A bench rig pulls the fingers of a mechanical hand with cords, and this stand carries the hand and the front end of the rig's rail. Measured from the bench, the stand's front face and its centreline: a 20 × 20 mm rail arrives from behind, centred 74 mm up, its tapped end 7 mm behind the front face and held by an M5 screw from the front. The hand's 50 mm wide flange lies on the front face up to 84 mm and also takes two M3 screws, 17 mm to each side and 78 mm up, which reach 5 mm into the stand. Four cord guides with 3.56 mm knurled shanks, 7 mm long, press in from the front at 105 mm height and 15 mm pitch. Knots behind them come within 7.6 mm of the front face. The cords can load the stand with 180 N rearwards at their height. Air reaches 50 °C. Total height stays under 140 mm; three are needed a year.

At three a year this is a print, in PETG because it stays firm at 50 °C. It lies flat with the boss up, so the cords' pull bends it along its layers.

The plate is 7 mm thick, which matches the guide shanks and leaves 0.6 mm to the knots. Above the boss the pull bends it with 180 N × 13 mm; over a 78 × 7 mm section that is 3.7 MPa.

The rail needs more grip than 7 mm, so a 46 × 36 mm boss adds a socket 15 mm deep. It is 20.4 mm square, 0.2 mm clear on each side, with a chamfered mouth. The M3 screws get heat-set inserts in 4 mm holes, 8 mm deep, which end blind in the boss.

The guide seats are reamed to 3.5 mm after printing, for a press fit, with a lead-in at the front. An arch 45 mm high leaves two legs 8 mm wide, so the stand rests on its outer edges.

CAD program (CadQuery, mm):

```python
"""Front stand, drawn lying on its front face: x runs across from the centreline, y up from the bench, z rearwards from the front face.

In the names of sizes, Y and Z are the rig's: across, and up from the bench.
"""

import cadquery as cq

RAIL = 20
RAIL_Z = 74
RAIL_THREAD = 5
STAND_W, STAND_H, STAND_T, STAND_R = 78, 117, 7, 26
LEG_W, ARCH_H, ARCH_R = 8, 45, 12
BOSS_W, BOSS_H, BOSS_L = 46, 36, 15
SOCKET, SOCKET_CHAMFER, BED_CHAMFER = RAIL + 0.4, 0.8, 0.5
CORD_Z = 105
CORD_PITCH = 15
CORD_Y = [CORD_PITCH * (k - 1.5) for k in range(4)]
GUIDE_SEAT = 3.5
INSERT_D = 4
INSERT_DEPTH = 8
LEAD_IN = 0.3
M2, M2_5, M3, M4, M5 = 2, 2.5, 3, 4, 5
CLEAR = {M2: 2.2, M2_5: 2.7, M3: 3.4, M4: 4.5, M5: 5.5}
WRIST_SCREW_PITCH = 34
WRIST_SCREW_Z = 78
WRIST_SCREW_Y = (-WRIST_SCREW_PITCH / 2, WRIST_SCREW_PITCH / 2)


def stand(socket_floor):
    """Plate, boss and rail socket, whose floor lies socket_floor behind the front face."""
    outer, inner = STAND_W / 2, STAND_W / 2 - LEG_W
    shoulder, arch = outer - STAND_R, inner - ARCH_R
    plate = (
        cq.Workplane("XY")
        .moveTo(outer, LEG_W / 2)
        .lineTo(outer, STAND_H - STAND_R)
        .tangentArcPoint((shoulder, STAND_H), relative=False)
        .lineTo(-shoulder, STAND_H)
        .tangentArcPoint((-outer, STAND_H - STAND_R), relative=False)
        .lineTo(-outer, LEG_W / 2)
        .tangentArcPoint((-inner, LEG_W / 2), relative=False)
        .lineTo(-inner, ARCH_H - ARCH_R)
        .tangentArcPoint((-arch, ARCH_H), relative=False)
        .lineTo(arch, ARCH_H)
        .tangentArcPoint((inner, ARCH_H - ARCH_R), relative=False)
        .lineTo(inner, LEG_W / 2)
        .tangentArcPoint((outer, LEG_W / 2), relative=False)
        .close()
        .extrude(STAND_T)
        .faces(">Z").edges().chamfer(BED_CHAMFER)
    )
    boss = cq.Workplane("XY", origin=(0, RAIL_Z, STAND_T)).slot2D(BOSS_W, BOSS_H).extrude(BOSS_L)
    # for the 20 x 20 profile
    socket = cq.Workplane("XY", origin=(0, RAIL_Z, socket_floor)).rect(SOCKET, SOCKET).extrude(STAND_T + BOSS_L)
    return (
        plate.union(boss)
        .cut(socket)
        .faces(">Z").edges().chamfer(SOCKET_CHAMFER)
        .faces("<Z").edges().chamfer(BED_CHAMFER)
    )


# The holes start at the front face, seen from below, where y runs downwards
FRONT_FACE = cq.Plane(origin=(0, 0, 0), xDir=(1, 0, 0), normal=(0, 0, -1))

front = (
    stand(STAND_T)
    .copyWorkplane(cq.Workplane(FRONT_FACE))
    .pushPoints([(y, -CORD_Z) for y in CORD_Y])
    .cskHole(GUIDE_SEAT, GUIDE_SEAT + 2 * LEAD_IN, 90)
    .copyWorkplane(cq.Workplane(FRONT_FACE))
    .pushPoints([(0, -RAIL_Z)])
    .hole(CLEAR[RAIL_THREAD])
    .copyWorkplane(cq.Workplane(FRONT_FACE))
    .pushPoints([(y, -WRIST_SCREW_Z) for y in WRIST_SCREW_Y])
    .hole(INSERT_D, INSERT_DEPTH)  # for M3 heat-set inserts
)

result = front
```
